A hollow spindle carries vacuum to an M5 nozzle, turns at up to 2,000 rpm with 0.056 N·m, and takes up to 170 N of upward thrust. In mm from its tip it meets a lip with an 8.6 hole at 16.5 to 17.5; a 7 mm bore bearing at 25 to 28, kept down by a round-wire snap ring; a 6 mm bore stack of rotor sleeve (from 128.5), thrust bearing (from 156.5) and encoder hub (from 161.5), clamped with about 250 N by an M6 × 0.5 nut at 165.5 to 168.5; and a dry bronze seal of 5.00 bore at 170 to 176, with a fixed shoulder at 177. All but the lip slide on from the top, a 7 mm spanner holds the spindle while nozzles are changed, and 600 are needed a year.

Because everything goes on from the top, the diameters only fall on the way up: 8 mm at the tip, 7.008 for the pressed bearing, 6.9 along the body, 6 for the clamped stack and 4.97 for the seal. The step at 128.5 mm takes clamp and thrust: 420 N on about 8.9 mm² is 47 MPa.

I turn it from gun-drilled 420 bar, since a 3.7 mm hole 176 mm long is slow to drill in the lathe. The hole leaves 0.63 mm of wall at the seal. 420 hardens, and the seal's land needs that, as bronze runs on it dry; it is then ground between centres, for 0.03 mm of play. A groove 6.2 mm in diameter takes the snap ring. The tip has 8 mm of M5 thread, and two flats 7 mm across and 6 mm long for the spanner.

The model, in CadQuery:

```python
"""Shaft. It stands tip down, with the tip at z = -34: add 34 to a z for its height from the tip."""

import cadquery as cq

PITCH = {1.6: 0.35, 2: 0.4, 2.5: 0.45, 3: 0.5, 5: 0.8}
LEAD = 0.3  # lead-in chamfers
SHAFT_D, TIP_Z, AIR_D = 8, -34, 3.7
FLATS, FLATS_Z = 7, (-31, -25)
TOOL_THREAD = 8  # M5 for the nozzle
LOWER, LOWER_Z = (7, 11, 3), -9  # MR117 bearing; it floats in the housing around it and bears a spring's preload only
SNAP_GROOVE = (6.2, 0.9)
SNAP_Z = LOWER_Z + LOWER[2] + 0.35
STATOR_Z = (94.5, 118.5)
NECK_D = 6
NECK_THREAD_Z, SHAFT_TOP = (130.5, 134.9), 142.3
SEAL_D, SEAL_PLAY = 5, 0.03


def section(steps):
    """The half section of a round piece, from (diameter, z) corners."""
    corners = [(d / 2, z) for d, z in steps]
    return cq.Workplane("XZ").polyline(corners).close()


JOURNAL_D, LAND_D = LOWER[0] + 0.008, SEAL_D - SEAL_PLAY  # m5, and the gap seal's land
BODY_D, JOURNAL_TOP = LOWER[0] - 0.1, LOWER_Z + 2 * LOWER[2]
SHAFT_STEPS = [(SHAFT_D - 1, TIP_Z), (SHAFT_D, TIP_Z + 0.5), (SHAFT_D, LOWER_Z), (JOURNAL_D, LOWER_Z), (JOURNAL_D, JOURNAL_TOP), (BODY_D, JOURNAL_TOP + LEAD), (BODY_D, STATOR_Z[0]),
               (NECK_D, STATOR_Z[0]), (NECK_D, NECK_THREAD_Z[1] - 0.5), (LAND_D, NECK_THREAD_Z[1]), (LAND_D, SHAFT_TOP - 0.8), (SEAL_D - 0.6, SHAFT_TOP)]

shaft = section([(AIR_D, TIP_Z), *SHAFT_STEPS, (AIR_D, SHAFT_TOP)]).revolve(360, (0, 0, 0), (0, 1, 0))

snap_groove = (
    cq.Workplane("XY", origin=(0, 0, SNAP_Z - SNAP_GROOVE[1] / 2))
    .circle(SHAFT_D / 2)
    .circle(SNAP_GROOVE[0] / 2)
    .extrude(SNAP_GROOVE[1])
)
shaft = shaft.cut(snap_groove)

shaft = (
    shaft.faces("<Z")
    .workplane(origin=(0, 0, TIP_Z))
    .cboreHole(5 - PITCH[5], 5, TOOL_THREAD, TOOL_THREAD + 3 * PITCH[5])
)

flats = (
    cq.Workplane("XY", origin=(0, 0, sum(FLATS_Z) / 2))
    .rarray(FLATS + SHAFT_D, 1, 2, 1)
    .box(SHAFT_D, SHAFT_D, FLATS_Z[1] - FLATS_Z[0])
)
shaft = shaft.cut(flats)

result = shaft
```
